- Keeps the inner rings of a drone motor's two ball bearings apart, so that the force of pressing in the shaft passes from ring to ring and not through the balls.
- Datum: upper face of the lower bearing, z = 0. The upper bearing begins at z = 13.
- Inner rings: 12 mm bore, 15.8 mm outside.
- Around it: a standing sleeve of 21 mm bore, over the whole 13 mm. It is loose in its own seat and can lie 0.1 mm off centre.
- Shaft: 12 mm, pushed in from above after the bearings and this part are in place. Its end is chamfered to 11.4 mm. Nothing else can hold the part in line before that.
- Load: the press force, and up to 125 N of thrust. It turns with the shaft at up to 3,900 rpm.
- 1,800 a year.

Two things matter: the length must match the bearings' spacing, and the shaft must find the bore in a part nobody can reach. It is turned from 6061 bar and parted off, and the second face is then cut to set the 13 mm.

The body is 15.5 mm outside, just under the inner rings' 15.8, so it touches nothing that stands still. The bore is 12.2 mm. That leaves 72 mm² of metal, and 125 N of thrust is under 2 MPa.

A collar of 20.4 mm keeps the loose part within 0.3 mm of centre in the 21 mm sleeve. The sleeve can lie another 0.1 mm off, which makes 0.4 mm, and in a plain bore the shaft's chamfered end tolerates just 0.4 mm. Nothing would be left for tolerances, and the shaft could catch on the part's upper face. So the bore has a chamfer of 0.3 mm x 45° at both ends: the shaft enters from up to 0.7 mm off, which leaves 0.3 mm for tolerances, and the end faces keep 60 mm², or 2.1 MPa under the thrust. Once the shaft is in, the collar runs free. It is 2 mm wide and starts 1 mm above the lower bearing, clear of the bearing's seal.

CAD program (FreeCAD, mm):

```python
"""Inner spacer. Carries the press force from one inner ring to the other, past the balls."""

import FreeCAD as App
import Part
from FreeCAD import Vector

FIT = 0.1
TOWER_LIP = 21
BEARING = (12, 24, 6)
BEARING_Z = (3, 22)
BELL_BOSS = 15.5
COLLAR_Z, COLLAR_PLAY = (1, 3), 0.3  # the collar that centres the inner spacer until the shaft is in
BORE_CHAMFER = 0.3  # lets the shaft find the bore while the spacer lies off centre
SPACER_L = BEARING_Z[1] - BEARING_Z[0] - BEARING[2]

spacer = Part.makeCylinder(BELL_BOSS / 2, SPACER_L)
collar = Part.makeCylinder(TOWER_LIP / 2 - COLLAR_PLAY, COLLAR_Z[1] - COLLAR_Z[0], Vector(0, 0, COLLAR_Z[0]))
spacer = spacer.fuse(collar).removeSplitter()
spacer = spacer.cut(Part.makeCylinder(BEARING[0] / 2 + FIT, SPACER_L + 2, Vector(0, 0, -1))).removeSplitter()
bore_edges = [e for e in spacer.Edges
              if isinstance(e.Curve, Part.Circle) and abs(e.Curve.Radius - BEARING[0] / 2 - FIT) < 0.01]
spacer = spacer.makeChamfer(BORE_CHAMFER, bore_edges)

result = spacer
Part.show(result)
```
